Design the input gear between a servo motor and the reducer that turns a robot's tool.

Distances are from the shoulder on the motor's shaft.
- Shaft: 19 mm in diameter, 28 mm long, with a 6 × 6 × 20 mm key and an M5 thread in its end.
- It drives three gears of module 1 with 54 teeth, set 36 mm from the axis. Their teeth lie from 84 to 94 mm.
- On the way there it passes through a bore of 34 mm, which begins 18 mm from the shoulder.
- Past the gears the middle is free up to 102 mm, 30 mm in diameter.
- Torque: 7 N m steady, about 16 N m in starts and stops, both ways, at up to 4,840 rpm.
- Lubrication is grease, for life.
- The gear must come off the motor again for service.
- 600 a year.

With 54-tooth wheels 36 mm from the axis, the pinion has 18 teeth and a 20 mm tip diameter. That is hardly more than the motor's shaft, so the teeth cannot sit over it. The pinion reaches 94 mm out instead, with 12 mm of teeth at its end.

I turn it from 16MnCr5, hob and case-harden it, and grind the bore. A neck of 15 mm behind the teeth lies below their 15.5 mm root, so the hob runs out freely. At 16 N m it sees about 25 MPa.

The hub is 31 mm in diameter. It clears the 34 mm bore by 1.5 mm all round and leaves 3.2 mm of steel over the keyway. The key takes the torque. A long M5 screw through the middle holds the pinion against the shoulder and lets it come off again. Its head stands 5 mm past the teeth and ends at 99 mm, 3 mm short of the end of the free room.

The keyway is 2.8 mm deep. The key stands 2.5 mm out of the shaft, so in a keyway of 2.5 mm it could bear on the roof; this one leaves 0.3 mm free. In a plain blind bore a slotting tool could not run out. So I first turn out the last 4 mm of the bore to 26 mm in diameter. That clears the keyway's corners, which lie at 25.3 mm, and leaves a wall of 2.5 mm.

The model, in CadQuery:

```python
"""Wrist pinion. z = 0 is the shoulder on the motor's shaft; the pinion reaches from there toward -z."""

import math
import cadquery as cq


def polar(r, degrees):
    return r * math.cos(math.radians(degrees)), r * math.sin(math.radians(degrees))


SHAFT_SHOULDER = 5
MOTOR_4_Z = -105
OUTPUT_4_Z = -206
BACKLASH = 0.03  # in modules, on each wheel
KEYWAY_DEPTH = 2.8  # above the shaft, from which the 6 x 6 key stands out 2.5
RUN_OUT = (26, 4)  # recess at the bore's floor, where the slotting tool comes free: diameter and width

shaft, reach, key_width = 19, 33, 6
module, count = 1, 18
hub = 31
screw_clearance = 5.5  # ISO 273, medium, for M5
edge = 0.5

length = MOTOR_4_Z - OUTPUT_4_Z - SHAFT_SHOULDER - 2
teeth_end = 12 - length
neck_end = teeth_end + 14
bore = reach - SHAFT_SHOULDER + 1
hub_start = -bore - 9


def gear_outline(plane, module, count):
    """Involute teeth of 20 degrees, with one tooth on the x axis."""
    pitch, angle = module * count / 2, math.radians(20)
    base, tip, root = pitch * math.cos(angle), pitch + module, pitch - 1.25 * module

    def half(r):
        roll = math.acos(min(base / r, 1))
        return math.degrees((math.pi / 2 - BACKLASH) / count + math.tan(angle) - angle - math.tan(roll) + roll)

    middle = (base + tip) / 2
    outline = plane.moveTo(*polar(root, -half(base)))
    for k in range(count):
        at = 360 * k / count
        if k:
            outline = outline.lineTo(*polar(root, at - half(base)))
        outline = (
            outline.lineTo(*polar(base, at - half(base)))
            .threePointArc(polar(middle, at - half(middle)), polar(tip, at - half(tip)))
            .threePointArc(polar(tip, at), polar(tip, at + half(tip)))
            .threePointArc(polar(middle, at + half(middle)), polar(base, at + half(base)))
            .lineTo(*polar(root, at + half(base)))
        )
    return outline.close()


tip_r = module * (count + 2) / 2
neck_r = tip_r - 2.5 * module
hub_r = hub / 2
screw_r = screw_clearance / 2
recess_r = RUN_OUT[0] / 2
bore_r = (shaft + 0.02) / 2

# (radius, z) up the outside, then down the bore
profile = [
    (tip_r - edge, -length),
    (tip_r, edge - length),
    (tip_r, teeth_end),
    (neck_r, teeth_end),
    (neck_r, neck_end),
    (tip_r, neck_end),
    (tip_r, hub_start),
    (hub_r - edge, hub_start),
    (hub_r, hub_start + edge),
    (hub_r, -edge),
    (hub_r - edge, 0),
    (bore_r, 0),
    (bore_r, RUN_OUT[1] - bore),
    (recess_r, RUN_OUT[1] - bore),
    (recess_r, -bore),
    (screw_r, -bore),
    (screw_r, -length),
]
blank = cq.Workplane("XZ").polyline(profile).close().revolve(360, (0, 0, 0), (0, 1, 0))

# Tooth gaps
teeth_plane = cq.Workplane("XY", origin=(0, 0, -length))
gear = gear_outline(teeth_plane, module, count).extrude(teeth_end + length)
gaps = (
    cq.Workplane("XY", origin=(0, 0, -length))
    .circle(module * (count / 2 + 2))
    .extrude(teeth_end + length)
    .cut(gear)
)

# The keyway ends inside the recess
keyway = cq.Workplane("XY").box(
    shaft / 2 + KEYWAY_DEPTH, key_width, reach - SHAFT_SHOULDER - 2, centered=(False, True, False)
).translate((0, 0, -(reach - SHAFT_SHOULDER - 2)))

result = blank.cut(gaps).cut(keyway)
```
